Second insulation layer at the top of a tubular heater, one of three equal segments. Angles are from the top, lengths from the heater's front face.

- It lies on the inner layer at radius 127.2 mm. A soft blanket presses on it at 137.2 mm.
- Its ends rest on steps in the end pieces, from 31 to 829 mm.
- The inner layer has joints, with ceramic spacers in them, at −49°, 11° and every 60° from there. No joint of this layer may lie over them.
- Four current leads come up at 0°, with outer ends at 69.5, 289.5, 570.5 and 790.5 mm. Each lead and its packing fill 23 mm across the bore and reach from 1.5 mm behind that plane to 31.5 mm ahead of it, towards the heater's middle.
- Ceramic wells of 6 mm pass through at 177, 430 and 683 mm. Their 20 mm collars rest on this layer.
- The strip is lowered on from above.

Three segments of 120° can each cover two rows of spacers. This one is centred at −19°, so its edges lie at −79° and 41°, midway between rows. No joint then runs straight through both layers.

It is vacuum-formed from ceramic fibre board, 10 mm thick and 798 mm long. The openings are milled afterwards, so its blank is the same as for the two plain segments.

Each lead gets a window of 24 × 34 mm with 1.5 mm corners. That leaves 0.5 mm round the lead and packing, enough to lower the strip over them without a wide path for heat. The window walls are cut parallel to the direction of fitting.

The well holes are 6.5 mm. They leave most of each 20 mm collar resting on fibre.

The part in build123d (millimetres):

```python
"""Top backing strip. A lead and its packing fill each window."""

from collections import namedtuple
from math import radians, sin, tan
from build123d import *

SHELL_R, LENGTH, SHEET = 150, 860, 0.8
WIRE, COIL_R, PITCH = 7.5, 98.5, 11
END_TURNS, CENTRE_TURNS = 20, 27  # 0.43 and 0.57 ohm hot, 1 W/cm2 of wire
ROWS, FIRST_ROW = 6, 11
BACKING_T = 10
BACKING_STRIPS = 3
BLANKET_T = 12
FIBRE_PLAY, POCKET_PLAY, POCKET_CORNER = 0.25, 0.5, 1.5  # round what passes through the fibre
TAB_T = 3
TAB_BEND = 4
TAB_INSET = 8
LEAD_W = 23
LEAD_SLOPE = 30
RUN_Z = 136.2
LEAD_SEAT = 0.4
PORT_TURNS = 23
SLEEVE_D = 6
MIDDLE = LENGTH / 2
INSIDE_R = SHELL_R - SHEET
BLANKET_R = INSIDE_R - BLANKET_T
BACKING_R = BLANKET_R - BACKING_T
STRIP_ANGLE = FIRST_ROW - 180 / ROWS  # the middle of the top liner and backing strips
Layer = namedtuple("Layer", "radii arc end_y")
BACKING = Layer((BACKING_R, BLANKET_R), (-180 / BACKING_STRIPS, 180 / BACKING_STRIPS), end_y=31)
SLANT_OFFSET = WIRE / 2 - LEAD_SEAT
KNEE_R = TAB_BEND + TAB_T
KNEE_Z = RUN_Z - KNEE_R
KNEE_Y = (KNEE_Z - COIL_R) / tan(radians(LEAD_SLOPE)) - (KNEE_R + SLANT_OFFSET) / sin(radians(LEAD_SLOPE)) - TAB_INSET
POCKET = (LEAD_W + 2 * POCKET_PLAY, KNEE_Y + KNEE_R + TAB_T / 2 + 2 * POCKET_PLAY)
POCKET_Y = (KNEE_Y + KNEE_R - TAB_T / 2) / 2
TURNS = 2 * END_TURNS + CENTRE_TURNS
COIL_Y = MIDDLE - TURNS * PITCH / 2
TAP_Y = COIL_Y + END_TURNS * PITCH
PORT_GAPS = [TURNS / 2 + i * PORT_TURNS for i in (-1, 0, 1)]  # in turns
TABS_Y = [COIL_Y + TAB_INSET, TAP_Y + TAB_INSET, LENGTH - TAP_Y - TAB_INSET, LENGTH - COIL_Y - TAB_INSET]
PORTS_Y = [COIL_Y + gap * PITCH for gap in PORT_GAPS]
TABS = [Pos(Y=y) * Rot(Z=0 if y < MIDDLE else 180) for y in TABS_Y]
PORTS = [Pos(0, y, SHELL_R) for y in PORTS_Y]


def sector(radii, arc, length, middle=MIDDLE):
    with BuildPart() as wedge:
        with BuildSketch(Plane.YZ.rotated((0, arc[0], 0))):
            with Locations((middle, sum(radii) / 2)):
                Rectangle(length, radii[1] - radii[0])
        revolve(axis=Axis.Y, revolution_arc=arc[1] - arc[0])
    return wedge.part


def fibre_strip(layer):
    return sector(layer.radii, layer.arc, LENGTH - 2 * layer.end_y)


def make_backing_strip():
    return fibre_strip(BACKING)


with BuildPart() as strip:
    add(make_backing_strip(), rotation=(0, STRIP_ANGLE, 0))
    with BuildSketch():
        with Locations(*TABS), Locations((0, POCKET_Y)):
            RectangleRounded(*POCKET, POCKET_CORNER)
    extrude(amount=SHELL_R, mode=Mode.SUBTRACT)
    with Locations(*PORTS):
        Hole(SLEEVE_D / 2 + FIBRE_PLAY, SHELL_R)

result = strip.part
```
